Inside the drive wheel of a pool robot, this gear idles on the wheel's own axis and passes motion from a pinion to the brush. The pinion has 15 teeth and lies 41.25 mm from the axis; the brush gear has 22 teeth and lies 46.5 mm away, 220.6° round from the pinion; both are module 1.5, 20°, with teeth that start 0.2 mm from the flange of a fixed 25 mm plastic bush, on which this gear turns at 41 rpm. The bush measures 25 mm at the flange and tapers away from it by 0.6° a side. From that flange to the wheel's hub there is 6.9 mm. If the brush jams, the pinion gives up to 1.1 N m; everything runs in pool water with some sand, without grease, and 60,000 gears are needed a year.

The centre distances leave one answer for the teeth: 2 x 41.25 / 1.5 - 15 = 40, and 40 also suits the brush gear at 46.5 mm. The gear is 6.5 mm wide, which leaves 0.4 mm of end play in the 6.9 mm.

A jam puts 1.1 / 0.01125 = 98 N on a tooth, about 26 MPa at its root. Moulded acetal bears that and runs wet without grease. Teeth and hub come straight from the tool.

To cool evenly and stay round, the gear is thin throughout: a 3 mm rim under the teeth, a 2.5 mm web between two recesses, and a hub wall of about 3 mm. The hub keeps the full width, so that the gear can't tilt far on its bush. The bore has 0.3 mm of play on the diameter and tapers by 0.6° for the mould.

The part in CadQuery (millimetres):

```python
"""Transfer gear. z runs outward along the axle from the robot's middle: the bush's flange is at z = 156.8, and the gear starts at 157."""

import math
import cadquery as cq

DRAFT, FINE_DRAFT = 1.0, 0.6
PLAY = 0.3  # of the wet plain bearings, on the diameter
MODULE = 1.5
PRESSURE_ANGLE = 20
BACKLASH = 0.25
TRANSFER_Z = 40
GEAR_X, BRUSH_FACE = 157, 6.5  # inner face and width of the gear
BUSH_D = 25
BUSH_X = (156.8, 183)


def lean(height, draft=DRAFT):
    return abs(height) * math.tan(math.radians(draft))


def polar(radius, angle):
    return radius * math.cos(math.radians(angle)), radius * math.sin(math.radians(angle))


def gear(count, start, end):
    """Involute teeth, one of them on +x."""
    pitch, pressure = MODULE * count / 2, math.radians(PRESSURE_ANGLE)
    base = pitch * math.cos(pressure)
    root, tip = pitch - 1.25 * MODULE, pitch + MODULE
    half = (math.pi * MODULE - BACKLASH) / 4 / pitch + math.tan(pressure) - pressure

    def flank(r):
        a = math.acos(min(1, base / r))
        return math.degrees(half - math.tan(a) + a)

    foot, middle, top = flank(base), flank(pitch), flank(tip)
    step = 360 / count
    outline = cq.Workplane("XY", origin=(0, 0, start)).moveTo(*polar(root, -foot))
    for k in range(count):
        tooth = k * step
        outline = (
            outline.lineTo(*polar(base, tooth - foot))
            .threePointArc(polar(pitch, tooth - middle), polar(tip, tooth - top))
            .lineTo(*polar(tip, tooth + top))
            .threePointArc(polar(pitch, tooth + middle), polar(base, tooth + foot))
            .lineTo(*polar(root, tooth + foot))
        )
        if k < count - 1:
            outline = outline.lineTo(*polar(root, tooth + step - foot))
    return outline.close().extrude(end - start)


def recess(d, start, depth, way, draft):
    """A round recess that is d across at its mouth and narrows along way."""
    return cq.Solid.makeCone(d / 2, d / 2 - lean(depth, draft), depth, cq.Vector(0, 0, start), cq.Vector(0, 0, way))


def bore_r(x):
    """Radius of a hub that runs on the axle bush."""
    return (BUSH_D + PLAY) / 2 - lean(x - BUSH_X[0], FINE_DRAFT)


def hub(start, web, end):
    thick = bore_r(web) + 3
    return (
        cq.Workplane("XZ")
        .polyline([
            (bore_r(start) + 0.5, start),
            (thick - lean(web - start), start),
            (thick, web),
            (thick - lean(end - web), end),
            (bore_r(end), end),
            (bore_r(start + 0.5), start + 0.5),
        ])
        .close()
        .revolve(360, (0, 0, 0), (0, 1, 0))
    )


rim, end = MODULE * (TRANSFER_Z - 2.5) - 6, GEAR_X + BRUSH_FACE
wheel = (
    gear(TRANSFER_Z, GEAR_X, end)
    .cut(cq.Workplane(obj=recess(rim, GEAR_X, 2, 1, 3)))
    .cut(cq.Workplane(obj=recess(rim, end, 2, -1, 3)))
    .cut(cq.Workplane("XY", origin=(0, 0, GEAR_X)).circle((BUSH_D + 3) / 2).extrude(BRUSH_FACE))
    .union(hub(GEAR_X, GEAR_X + BRUSH_FACE / 2, end))
)

result = wheel
```
